At the foot of a rock drill's mast, a pair of identical jaws keeps the turning drill steel on its line. Design one jaw. Datum: the drill axis and the housing's flat top.

- The steel is a hexagon, 22.2 across flats, and turns at 150 rpm while it slides through.
- The housing's top is flat out to a diameter of 114 and has a 60 mm hole. Four M10 threads lie on a circle of 86, at 45° to the joint between the jaws.
- For a bit change, a 38 mm bit must pass upward without the jaws being taken off.
- Near the axis, the drill's shank comes down to 30 mm above the housing's top.

Stone dust and grit get in constantly. Two per machine, so 80 a year.

Grit between steel and jaw grinds both, so hardness comes first. Wear plate of 450 HB is supplied hard and can be laser-cut and drilled, with no heat treatment afterwards.

The hexagon measures 25.6 mm over its corners. A 27 mm bore leaves about 0.7 mm of play on each side, enough to turn freely and still start a hole on its mark.

Each jaw is half of a 114 mm disc, the size of the flat seat, set back 0.5 mm so that the pair never jams on its joint. One M10 bolt goes through an 11 mm hole, the other through a slot 11 mm wide and 26 mm long, which runs from the bolt square toward the joint. With the bolt in the round hole out and the other loosened, each jaw draws back 15 mm, and the bit needs 13 mm. Grit that has packed in the slot is scraped out first. Two round holes wouldn't let the bit through: with one bolt out, a jaw would turn only a few degrees on the other before its corner met its mate, and the edge of its bore would run into the steel. The way would stay at 27 mm, 11 mm too narrow.

At 25 mm thick it has a long wearing face, and it stays 5 mm below the shank's lowest point.

CAD program (CadQuery, mm):

```python
"""Guide bush. One half of the centraliser, with 0.7 of play on the rod's corners. With one bolt out and the other loosened, it draws back along its slot and lets the bit through."""

import math
import cadquery as cq

CLEAR = {3: 3.4, 6: 6.6, 8: 9, 10: 11, 12: 13.5, 16: 17.5, 20: 22}  # ISO 273 medium
GUIDE_BORE = 27
JAW_D, JAW_T, JAW_SLIT, JAW_PCD = 114, 25, 1, 86
JAW_DRAW = 15  # the jaw's way back from the steel; the bit needs 13


def ring(pcd, count, start=0, x=0, y=0):
    angles = [math.radians(start + 360 * k / count) for k in range(count)]
    return [(x + pcd / 2 * math.cos(a), y + pcd / 2 * math.sin(a)) for a in angles]


(slot_x, slot_y), round_hole = ring(JAW_PCD, 4, 45)[:2]

half = (
    cq.Workplane("XY")
    .box(2 * JAW_D, JAW_D, JAW_T, centered=(True, False, False))
    .translate((0, JAW_SLIT / 2, 0))
)

jaw = (
    cq.Workplane("XY")
    .circle(JAW_D / 2)
    .circle(GUIDE_BORE / 2)
    .extrude(JAW_T)
    .intersect(half)
    .pushPoints([round_hole])
    .circle(CLEAR[10] / 2)
    .cutBlind(JAW_T)
    .pushPoints([(slot_x, slot_y - JAW_DRAW / 2)])  # from the bolt's place toward the joint
    .slot2D(JAW_DRAW + CLEAR[10], CLEAR[10], 90)
    .cutBlind(JAW_T)
)

result = jaw
```
